A hoe's steering carriage slides sideways on two fixed 50 mm round rails. This part houses one of its four plain bearings. It holds a bush of 60 mm outside diameter and 60 mm length, with a press-in wiper, 60 mm across and 7 mm thick, at each end. Measured from the rail's axis, the carriage plate's face lies 55 mm to one side and a fixed beam 55 mm to the other; a 20 mm thick steel lug on the plate will carry the part. Each bearing takes up to 12 kN with shocks, in dust and wet soil. Two bearings share a rail, 500 mm apart, and must not bind. Yearly need: 240.

The bearing stack sets the length: 60 mm of bush and two 7 mm wipers make 74 mm, so the wipers end flush and nothing inside is exposed. One straight 60 mm bore takes all three.

The outside is 76 mm, which leaves an 8 mm wall round the press fit. With a radius of 38 mm, the boss keeps 17 mm from both the plate and the beam. On the rail, 12,000 / (50 × 60) = 4 MPa is a light load for a plain bush.

I turn it from S355 hollow bar, because little metal then has to come out of the middle, and the steel welds readily to the lug. Welding pulls the boss out of line. The bore is therefore finished afterwards, together with that of the second boss on the same rail, and kept free of paint. Both outer edges have a 1 mm chamfer. Sharp edges on the bore itself would shave the bush and the wipers as they are pressed in. So each end of the bore has a lead-in, 1 mm long at 20° to the axis, cut when the bore is finished; it opens the mouth to 60.7 mm, and leaves each wiper 6 mm of straight seat.

The model, in CadQuery:

```python
"""Slide boss."""

import cadquery as cq

BREAK = 1
SLIDE_D = 76
SLIDE_BORE = 60
SLIDE_BUSH_L = 60
WIPER_L = 7
SLIDE_L = SLIDE_BUSH_L + 2 * WIPER_L
SLIDE_LEAD = (0.36, 1)  # lead-in of 20 degrees at each end of the bore: growth of the radius, length

rise, run = SLIDE_LEAD
seat, mouth = SLIDE_BORE / 2, SLIDE_BORE / 2 + rise

result = (
    cq.Workplane("XZ")
    .polyline(
        [
            (mouth, 0),
            (SLIDE_D / 2 - BREAK, 0),
            (SLIDE_D / 2, BREAK),
            (SLIDE_D / 2, SLIDE_L - BREAK),
            (SLIDE_D / 2 - BREAK, SLIDE_L),
            (mouth, SLIDE_L),
            (seat, SLIDE_L - run),
            (seat, run),
        ]
    )
    .close()
    .revolve(360, (0, 0, 0), (0, 1, 0))
)
```
